A roller set slides onto the tail of an actuator's rod and has to be clamped there. Your part does the clamping, and it carries the rubber ring that cushions the rear end of the stroke.

From the set's rear face, the rod's tail stands out 6.2 mm and is threaded M8 x 1. The face to be pressed is a hub 11.92 mm across. Round that hub turns a ring 18.85 mm across, set back 0.15 mm, which must not come off. The clamping force is about 6.9 kN, from 11 N m.

The rubber ring is 12 x 16 x 6 mm and is stretched on and bonded after tightening. It may be squeezed by 2 mm and no more when it meets a flat washer of 10 mm bore.

All this travels inside a threaded tube with a 19.05 mm bore, in grease, at up to 150 °C. Yearly need: 1,500.

Nut, retaining disc and cushion seat are one turned piece of C45, tapped M8 x 1 right through. That gives 5.5 mm of thread, and the tail still shows by 0.7 mm. The thread is set with high-strength thread locker for 180 °C, since a nut that worked loose would let the set come off the rod.

The disc is 18.5 mm across and 1.5 mm thick. It keeps the turning ring on, backs the whole rubber ring, and clears the tube by 0.27 mm all round. Its face is ground flat, because it clamps the set.

The hub behind it is 12.7 mm across, so the 12 mm rubber ring grips it. It is 4 mm high. Once the 6 mm ring has been squeezed by 2 mm, the hub meets the flat washer and the rubber is spared.

Two flats on the hub, 11 mm across, take the spanner for the 11 N m. They leave 1.5 mm of wall over the thread, and the rubber ring covers them afterwards.

The model, in build123d:

```python
"""End washer. Tapped M8 x 1, it is the nut that clamps the roller set. Its hub has spanner flats and carries the rear bumper."""

from build123d import *

CHAMFER = 0.5
WASHER_OD = 18.5
WASHER_THICK = 1.5
WASHER_FLATS = 11
BUMPER_THICK = 6
BUMPER_SQUEEZE = 2
WASHER_HUB = BUMPER_THICK - BUMPER_SQUEEZE
ROD_D = 12.7
TAIL_BORE = 8
END_WASHER_HEIGHT = WASHER_THICK + WASHER_HUB


def half_section(*points):
    """A closed (radius, z) outline, ready to revolve about Z."""
    with BuildSketch(Plane.XZ) as section:
        with BuildLine():
            Polyline(*points, close=True)
        make_face()
    return section.sketch


def to_axis(profile):
    """The section between a profile and the axis."""
    return half_section((0, profile[0][1]), *profile, (0, profile[-1][1]))


END_WASHER = [(ROD_D / 2 - CHAMFER, END_WASHER_HEIGHT), (ROD_D / 2, END_WASHER_HEIGHT - CHAMFER), (ROD_D / 2, WASHER_THICK), (WASHER_OD / 2, WASHER_THICK), (WASHER_OD / 2, 0)]

with BuildPart() as washer:
    revolve(to_axis(END_WASHER), Axis.Z)
    Hole(TAIL_BORE / 2)
    with BuildSketch(Plane.XY.offset(WASHER_THICK)):
        with GridLocations(0, WASHER_FLATS + ROD_D, 1, 2):
            Rectangle(ROD_D, ROD_D)
    extrude(amount=WASHER_HUB, mode=Mode.SUBTRACT)

result = washer.part
```
